- Holds a small track roller that backs the bottom strip of a glass pane while a grinding wheel presses on the other side with up to 260 N.
- Datum: the pane's rear plane and its bottom edge.
- Roller: 26 in diameter, 13 wide, axis upright, running from 2 to 15 above the edge and touching the rear plane. It has an M8 stud 14 long, whose shoulder sits 4 below the edge.
- Support: a steel plate 8 thick, its front face 32 behind the rear plane and its top 4 below the edge.
- Nothing fixed may come within 1 of the rear plane.
- Glass dust.
- Yearly need: 40.

The load is small: 260 N acting 22.5 above the lug's mid-height gives 5,850 Nmm, or 2.9 MPa in a 30 x 20 section. Position matters more than strength, because the roller must touch the glass plane.

A piece of 30 x 20 flat bar, sawn 29 long, is welded to the plate. Its top is level with the plate's edge and so forms the seat for the roller's shoulder. Its front end stops 3 behind the pane and still leaves 6 of steel in front of the thread.

The M8 hole goes right through the 20 height, 6 more than the stud needs. It lies 19 from the plate, which puts the roller's axis 13 behind the pane. It is drilled and tapped only after welding, so weld shrinkage does not move the roller. S235 welds readily to the plate and is painted with it.

CAD program (CadQuery, mm):

```python
"""Edge lug. Holds the edge roller on the bridge plate. X runs from that plate's front face, 32 behind the pane, toward the pane; Z runs up from the plate's top, 4 below the pane's edge."""

import cadquery as cq

EDGE_ROLLER = (26, 13)
EDGE_LUG_N = 3
PLATE_T, PLATE_OFFSET = 8, 34  # the bridge plate lies against the back of a conveyor's plate, 8 thick, whose front face is 34 behind the middle of the conveyor's belt
SLIDER = (55, 30, 20)
BELT_N = -10
CONVEYOR_N = BELT_N + PLATE_OFFSET

_, width, height = SLIDER
back = CONVEYOR_N + PLATE_T
lug = (
    cq.Workplane("XY", origin=(0, 0, -height))
    .box(back - EDGE_LUG_N, width, height, centered=(False, True, False))
    .faces(">Z")
    .workplane(origin=(back - EDGE_ROLLER[0] / 2, 0, 0))
    .hole(8)
)

result = lug
```
